This body carries all parts of a hand-worked bag sealer, spreads about 59 W of average heat and resists 50 N at a grip 360 mm from the hinge; 50,000 are needed a year. From rear end (x), centre line (y) and bench (z), in mm, it holds a 5.9 mm hinge pin at x 34, z 114.5, through a hub 38 wide; ribbon posts in 7.8 mm insulators seated at x 82, z 67 and x 425, z 92.4, with the ribbon at z 95; M3 cloth clamps at x 108, 241, 374, y ±18, on 42° slopes; and a 13 mm return spring at x 29, z 74. It also takes a transformer on M4 screws at x 193 and 257, y ±25.4, z 62; a microswitch on M3 at x 41, y 11 and x 31, y −11, z 61; M3 feet at x 17 and 433, y ±29, which hold a 0.8 mm bottom plate, 444 by 74, inside the rim at z 7; a 12 mm cord gland at x 105, z 30; an M4 earth screw at x 125, y 22, z 62; and a front timer cover leaning 8°, shaft at z 42. The arm's switch lever, 21 wide, hangs through the deck to the microswitch; the front of its legs, 25.5 from the pin, must stop on the housing when the arm is 15.8° up.

Heat to spread and a loaded hinge in one piece point to aluminium. I die-cast it in A380 with 2.5 mm walls, open below, so that the transformer, switch and foot bosses draw with the core. The top is a ridge. Its crest, about 20 mm wide before the edges are rounded, carries the ribbon, and the 42° shoulders give the clamp screws square faces.

Two ears rise at the rear. They are about 3.8 mm thick at the pin and 38.8 mm apart, which leaves 0.4 mm on each side of the hub. The rear post sits at the bottom of a well 14.4 mm wide, and the deck steps down to the front post.

The foot columns are tied to the side walls by 1.6 mm ribs. One slide forms the timer window, with 2° of draft along its travel, and another the cord hole. The hinge bores are drilled and reamed in line after casting, and threads and bores are masked from the powder coat.

The model, in FreeCAD:

```python
"""Housing."""

import math
import FreeCAD as App
import Part
from FreeCAD import Vector


def sin(degrees):
    return math.sin(math.radians(degrees))


def cos(degrees):
    return math.cos(math.radians(degrees))


def tan(degrees):
    return math.tan(math.radians(degrees))


X_AXIS, Y_AXIS, Z_AXIS = Vector(1, 0, 0), Vector(0, 1, 0), Vector(0, 0, 1)
XY, XZ, YZ = App.Rotation(), App.Rotation(X_AXIS, 90), App.Rotation(Vector(1, 1, 1), 120)

WALL, RIB, DRAFT, RIB_DRAFT, CAST_DRAFT = 2.5, 1.6, 1, 0.6, 2
BOSS = 6
BIG_BOSS = 8.4
PITCH = {3: 0.5, 4: 0.7, 5: 0.8}  # ISO coarse threads
LENGTH, WIDTH, EDGE_R = 450, 80, 5
RIM_Z, BAND_Z, EAVES_Z, DECK_Z, TOWER_Z = 7, 15, 70, 95, 97
BAND, TOWER_X, TOWER_HALF = 1, 52, 23.5
SIDE_LEAN, REAR_LEAN, FRONT_LEAN, SLOPE = 1.5, 13.5, 8, 42
EAVES_HALF = WIDTH / 2 - BAND - (EAVES_Z - BAND_Z) * tan(SIDE_LEAN)
DECK_HALF = EAVES_HALF - (DECK_Z - EAVES_Z) / tan(SLOPE)
PIVOT_X, PIVOT_Z, EAR_R, EAR_ABOVE, EAR_T = 34, 114.5, 11.5, 8, 4.4
SLOT_X, SLOT_END, SLOT_HALF, STEP_X, STEP_L = 46, 71, 15, 414, 4  # the deck steps down to the front terminal
WELL_X, WELL_Z, WELL_HALF, STOP_Z = 89, 67, 7.2, 86  # the tension leaf's well, whose side walls stop the lever's legs
SCREW_PAD, PIN_BORE, BOND_AT = 6, 6, (125, 22, 62)  # the earth screw has a boss of its own
SEAT_HALF, SEAT_RISE, FIN_L, FIN_HALF = 6.2, 8, 4, 5  # the return spring's rear seat
FEET = [(LENGTH / 2 + i * 208, j * 29) for i in (-1, 1) for j in (-1, 1)]
PLATE_T = 0.8
CLAMP_X, CLAMP_DOWN, CLAMP_SCREWS = 241, 11, (-133, 0, 133)  # CLAMP_DOWN runs down the shoulder from the deck
TAPE_T = 0.13
RIBBON_Z = DECK_Z + TAPE_T
WASHER_T = 1.2
POST_HEAD = 1.5
POST_HOLE = 8
POST_TOP = WASHER_T + POST_HEAD
FRONT_POST, REAR_POST = Vector(425, 0, RIBBON_Z - POST_TOP), Vector(82, 0, WELL_Z)
OPEN = 15.8
LEVER_X = 25.5
PADDLE_X = 11
BUMP_Z = -38
RETURN_SPRING = dict(wire=1.3, outer=13, fitted_length=27)
SWITCH_Z = 55
SWITCH_T = 10.3
BUTTON_OUT = 2.6
BUTTON_PRESS = 1.6
SWITCH_X = PIVOT_X + PADDLE_X - BUTTON_OUT + BUTTON_PRESS
SWITCH_HOLES = [(-2.8, 11.1), (-13.1, -11.1)]  # miniature snap switch, holes 22.2 x 10.3
SHIELD_T = 0.5
CORE_Z, CORE_H, CORE_HOLES = 24, 38, [(i * 31.75, j * 25.4) for i in (-1, 1) for j in (-1, 1)]  # EI-76.2 laminations
CORD_X = 105
CORD_Z = 30
CORD_HOLE = 12.4
KNOB_Z = 42
WINDOW_EDGE = [(23.5, -14.2, 1), (23.5, 27.6, 2), (16.5, 35, 2)]
COVER_SCREWS = [(-27, -19.5), (27, -19.5), (0, 40.5)]


def side_y(z):
    return WIDTH / 2 - BAND - (z - BAND_Z) * tan(SIDE_LEAN)


def rear_x(z):
    return BAND + (z - BAND_Z) * tan(REAR_LEAN)


def front_x(z):
    return LENGTH - BAND - (z - BAND_Z) * tan(FRONT_LEAN)


def stop_x(z):
    """The front of the lever when the arm is up."""
    return PIVOT_X + LEVER_X / cos(OPEN) + (PIVOT_Z - z) * tan(OPEN)


def location(x, y, z, axis=Z_AXIS, degrees=0):
    return App.Placement(Vector(x, y, z), App.Rotation(axis, degrees))


ARM = location(PIVOT_X, 0, PIVOT_Z, Y_AXIS, -OPEN)
SEAT = ARM * location(PADDLE_X - RETURN_SPRING["fitted_length"], 0, BUMP_Z)
SHOULDERS = [location(CLAMP_X, s * DECK_HALF, DECK_Z, X_AXIS, -s * SLOPE) * location(0, s * CLAMP_DOWN, 0)
             for s in (-1, 1)]
CLAMP_HOLES = [shoulder * location(x, 0, 0) for shoulder in SHOULDERS for x in CLAMP_SCREWS]
PANEL = App.Placement(Vector(front_x(KNOB_Z), 0, KNOB_Z),
                      App.Rotation(Y_AXIS, Vector(-sin(FRONT_LEAN), 0, cos(FRONT_LEAN)),
                                   Vector(cos(FRONT_LEAN), 0, sin(FRONT_LEAN)), "ZXY"))
INLET = Vector(CORD_X, side_y(CORD_Z), CORD_Z)
SWITCH = location(SWITCH_X, 0, SWITCH_Z)
CORE = location(LENGTH / 2, 0, CORE_Z)
FLIP = location(0, 0, 0, X_AXIS, 180)
BOND = location(*BOND_AT) * FLIP
CORE_BOSSES = [CORE * location(x, y, CORE_H) * FLIP for x, y in CORE_HOLES]
SWITCH_BOSSES = [SWITCH * location(x, y, SWITCH_T / 2 + SHIELD_T) * FLIP for x, y in SWITCH_HOLES]
HOUSING_TAPS = [*[(mouth, 3, SCREW_PAD + 1.5) for mouth in CLAMP_HOLES + [PANEL * location(x, y, 0) for x, y in COVER_SCREWS]],
                *[(mouth, 3, 7.5) for mouth in SWITCH_BOSSES + [location(x, y, RIM_Z + PLATE_T) * FLIP for x, y in FEET]],
                *[(mouth, 4, 8) for mouth in (*CORE_BOSSES, BOND)]]


def at(place, x=0, y=0, z=0):
    """A point of that place in the product's frame."""
    return tuple(place.multVec(Vector(x, y, z)))


def moved(shape, place):
    """A copy of the shape, carried into that place."""
    shape = shape.copy()
    shape.Placement = place * shape.Placement
    return shape


def mirrored(edge):
    """All corners of a symmetric outline, from those on its right."""
    return [*edge, *[(-x, *rest) for x, *rest in reversed(edge)]]


def outline(corners, inset=0, turn=XY, origin=Vector(0, 0, 0)):
    """A face from corners (x, y) or (x, y, radius), ready to extrude from its plane; only convex ones take an inset."""
    points = [Vector(corner[0], corner[1], 0) for corner in corners]
    bends = []
    for i, (x, y, *radius) in enumerate(corners):
        back = (points[i - 1] - points[i]).normalize()
        ahead = (points[(i + 1) % len(points)] - points[i]).normalize()
        inward = (back + ahead).normalize()
        half = math.degrees(back.getAngle(ahead)) / 2
        r = radius[0] - inset if radius else 0
        tip = points[i] + inward * (inset / sin(half))
        reach = r / tan(half)
        bends.append((tip + back * reach, tip + inward * (r / sin(half) - r), tip + ahead * reach, r))
    edges = []
    for i, (start, middle, end, r) in enumerate(bends):
        if r:
            edges.append(Part.Arc(start, middle, end).toShape())
        edges.append(Part.LineSegment(end, bends[(i + 1) % len(bends)][0]).toShape())
    face = Part.Face(Part.Wire(edges))
    face.Placement = App.Placement(origin, turn)
    return face


def web(corners, half, draft=RIB_DRAFT):
    """An outline in XZ, thickened by half to each side at its foot and widening upward by the draft."""
    low, high = min(c[1] for c in corners), max(c[1] for c in corners)
    section = mirrored([(half + (z - low) * tan(draft), z) for z in (low - 1, high + 1)])
    side = outline(corners, turn=XZ, origin=Vector(0, WIDTH, 0)).extrude(Vector(0, -2 * WIDTH, 0))
    return side.common(outline(section, turn=YZ, origin=Vector(-LENGTH, 0, 0)).extrude(Vector(2 * LENGTH, 0, 0)))


def post(d, height, draft=RIB_DRAFT):
    """A round boss or hole that widens upward by the draft."""
    return Part.makeCone(d / 2, d / 2 + height * tan(draft), height)


def tap_drill(d, depth):
    """The drill for a thread so deep: its diameter, and the depth of its point."""
    return d - PITCH[d], depth + 2 * PITCH[d] + 0.3 * (d - PITCH[d])


def tapped(mouth, d, depth):
    """A tapped hole along -z of its mouth."""
    core, point = tap_drill(d, depth)
    corners = [(0, 0), (d / 2, 0), (d / 2, -depth), (core / 2, -depth), (core / 2, 0.3 * core - point), (0, -point)]
    return moved(outline(corners, turn=XZ).revolve(Vector(0, 0, 0), Z_AXIS, 360), mouth)


def gable(side, end, inset):
    """A rounded block with this side view, whose shoulders slope from the eaves up to end."""
    section = mirrored([(side_y(0), 0), (EAVES_HALF, EAVES_Z), end])
    block = outline(side, inset, XZ, Vector(0, WIDTH, 0)).extrude(Vector(0, -2 * WIDTH, 0))
    block = block.common(outline(section, inset, YZ, Vector(-LENGTH, 0, 0)).extrude(Vector(3 * LENGTH, 0, 0)))
    block = block.makeFillet(EDGE_R - inset, [edge for edge in block.Edges if edge.CenterOfMass.z > inset + 1])
    return block.cut(Part.makeBox(3 * LENGTH, 3 * WIDTH, BAND_Z - inset, Vector(-1.5 * LENGTH, -1.5 * WIDTH, 0)))


def housing_form(inset):
    """Foot band, ridged body and hinge tower, or the room so far inside them."""
    foot = [(x, y, EDGE_R + BAND) for x, y in ((0, -WIDTH / 2), (LENGTH, -WIDTH / 2), (LENGTH, WIDTH / 2), (0, WIDTH / 2))]
    rise = BAND_Z - RIM_Z - inset
    band = Part.makeLoft([outline(foot, inset, origin=Vector(0, 0, RIM_Z)).OuterWire,
                          outline(foot, inset + rise * tan(DRAFT), origin=Vector(0, 0, RIM_Z + rise)).OuterWire], True)
    step = [(STEP_X - STEP_L, 2 * DECK_Z - FRONT_POST.z), (STEP_X + STEP_L, FRONT_POST.z), (LENGTH, FRONT_POST.z), (LENGTH, PIVOT_Z)]
    return (
        band
        .fuse(gable([(PIVOT_X, 0), (front_x(0), 0), (front_x(120), 120), (PIVOT_X, 120)], (DECK_HALF, DECK_Z), inset))
        .fuse(gable([(rear_x(0), 0), (TOWER_X + 4, 0), (TOWER_X - 1, 120), (rear_x(120), 120)], (TOWER_HALF, TOWER_Z), inset))
        .removeSplitter()
        .cut(web([(x - inset / 3, z - inset) for x, z in step], WIDTH / 2))
    )


SEAT_LOW, SEAT_KNEE, FIN_LOW, FIN_TIP, FIN_ROOT = (at(SEAT, x, 0, z)[::2] for x, z in (
    (0, -FIN_HALF), (0, SEAT_RISE), (FIN_L, -FIN_HALF), (FIN_L, FIN_HALF - 1), (0, FIN_HALF)))


def deck_openings():
    """The lever's slot, the leaf's well and the window over the spring's seat."""
    top = TOWER_Z + 1
    return [web([(SLOT_X, STOP_Z), (SLOT_END, STOP_Z), (SLOT_END + 0.4, top), (SLOT_X - 0.4, top)], SLOT_HALF, CAST_DRAFT),
            web([(stop_x(WELL_Z) - 1, WELL_Z), (WELL_X, WELL_Z), (WELL_X + 1, top), (stop_x(top) - 1, top)], WELL_HALF, CAST_DRAFT),
            web([SEAT_LOW, FIN_LOW, (FIN_LOW[0] + 1, top), (SEAT_KNEE[0] - 0.4, top), SEAT_KNEE], SEAT_HALF)]


def timer_window():
    """The opening behind the timer cover, which widens along its slide."""
    slide = 60
    near = outline(mirrored(WINDOW_EDGE)).OuterWire
    far = outline(mirrored(WINDOW_EDGE), -slide * tan(CAST_DRAFT)).OuterWire
    return Part.makeLoft([moved(near, location(-WALL - 1, 0, 0) * PANEL),
                          moved(far, location(slide - WALL - 1, 0, 0) * PANEL)], True)


def housing_room():
    """The room inside the walls, less the bosses and ribs that stand in it."""
    tall = TOWER_Z - RIM_Z
    room = housing_form(WALL)
    for x, y in FEET:  # columns, tied to the wall
        place = location(x, y, RIM_Z + PLATE_T, Z_AXIS, math.copysign(90, y))
        tie = web([(0, 0), (10, 0), (10, tall), (0, tall)], RIB / 2)
        room = room.cut(moved(post(BOSS + 0.5, tall), place)).cut(moved(tie, place))
    for mouths, d, height, draft in ((CORE_BOSSES + [BOND], BIG_BOSS, 26, CAST_DRAFT), (SWITCH_BOSSES, BOSS, 38, 1.5)):
        for mouth in mouths:
            room = room.cut(post(d, height, draft).translated(mouth.Base))
    for hole in CLAMP_HOLES:  # each boss flares toward the deck, so that the core draws
        sections = []
        for depth, flare in ((SCREW_PAD, 0), (WALL - 0.5, 2.5)):
            place = hole * location(0, -math.copysign(flare, hole.Base.y), -depth)
            ellipse = Part.Ellipse(Vector(0, BOSS / 2 + flare + 0.4, 0), Vector(-(BOSS / 2 + flare / 5 + 0.2), 0, 0), Vector(0, 0, 0))
            sections.append(moved(Part.Wire([ellipse.toShape()]), place))
        room = room.cut(Part.makeLoft(sections, True))
    for x, y in COVER_SCREWS:
        pad = web([(0, -3.5), (6, -3.5), (6, 40), (-0.5, 40)], BOSS / 2, DRAFT)
        room = room.cut(pad.translated(Vector(*at(PANEL, x, y, -SCREW_PAD))))
    floor = WELL_Z - WALL
    room = room.cut(web([(stop_x(floor), floor), (WELL_X + WALL, floor, 2), (WELL_X + WALL + 1, DECK_Z), (stop_x(DECK_Z), DECK_Z)],
                        WELL_HALF + WALL, CAST_DRAFT))
    heel, knee = (at(SEAT, -WALL, 0, z)[::2] for z in (-FIN_HALF, SEAT_RISE))
    room = room.cut(web([heel, SEAT_LOW, SEAT_KNEE, (SEAT_KNEE[0] - 0.4, TOWER_Z + 1), (knee[0] - 0.4, TOWER_Z + 1), knee],
                        SEAT_HALF - WALL * sin(OPEN) * tan(RIB_DRAFT)))
    return room.cut(web([(10, heel[1]), heel, (knee[0] + 1, knee[1]), (knee[0] + 1, TOWER_Z), (10, TOWER_Z)], RIB / 2))


def hinge_ear():
    top, root = PIVOT_Z + EAR_ABOVE, TOWER_Z - 14
    side = mirrored([(17.2, EAVES_Z), (17, root), (10, top, EAR_R)])
    # its outer face sweeps down into the tower's side
    end = [(TOWER_HALF - EAR_T - 0.2, EAVES_Z), (TOWER_HALF + 7.2, EAVES_Z), (TOWER_HALF + 7, root), (TOWER_HALF, TOWER_Z, 20),
           (TOWER_HALF - 0.4, top + 1), (TOWER_HALF - EAR_T + 0.4, top + 1)]
    ear = outline(side, turn=XZ, origin=Vector(PIVOT_X, 0, 0)).extrude(Vector(0, WIDTH, 0))
    ear = ear.common(outline(end, turn=YZ).extrude(Vector(TOWER_X, 0, 0)))
    crest = max(ear.Faces, key=lambda face: face.CenterOfMass.z)
    return ear.makeFillet(1.6, [edge for edge in crest.Edges if edge.BoundBox.YLength < 1])


def housing_casting():
    ear = hinge_ear()
    housing = housing_form(0).fuse(ear).fuse(ear.mirror(Vector(0, 0, 0), Y_AXIS)).cut(housing_room())
    for opening in deck_openings():
        housing = housing.cut(opening)
    housing = housing.fuse(web([SEAT_LOW, FIN_LOW, FIN_TIP, FIN_ROOT], WALL / 2, -DRAFT))  # fin inside the return spring
    housing = housing.removeSplitter()
    for mouth in (*CORE_BOSSES, BOND):  # cored leads for the M4 threads
        housing = housing.cut(post(3.1, 8, -CAST_DRAFT).translated(mouth.Base))
    for terminal in (FRONT_POST, REAR_POST):
        housing = housing.cut(Part.makeCylinder(POST_HOLE / 2, 2 * WALL, terminal - Vector(0, 0, WALL)))
    housing = housing.cut(Part.makeCylinder(CORD_HOLE / 2, 2 * (WALL + 1), INLET - Vector(0, WALL + 1, 0), Y_AXIS))
    return housing.cut(timer_window())


housing = housing_casting()
for hole in HOUSING_TAPS:
    housing = housing.cut(tapped(*hole))
housing = housing.cut(Part.makeCylinder(PIN_BORE / 2, 2 * WIDTH, Vector(PIVOT_X, -WIDTH, PIVOT_Z), Y_AXIS))

result = housing
Part.show(result)
```
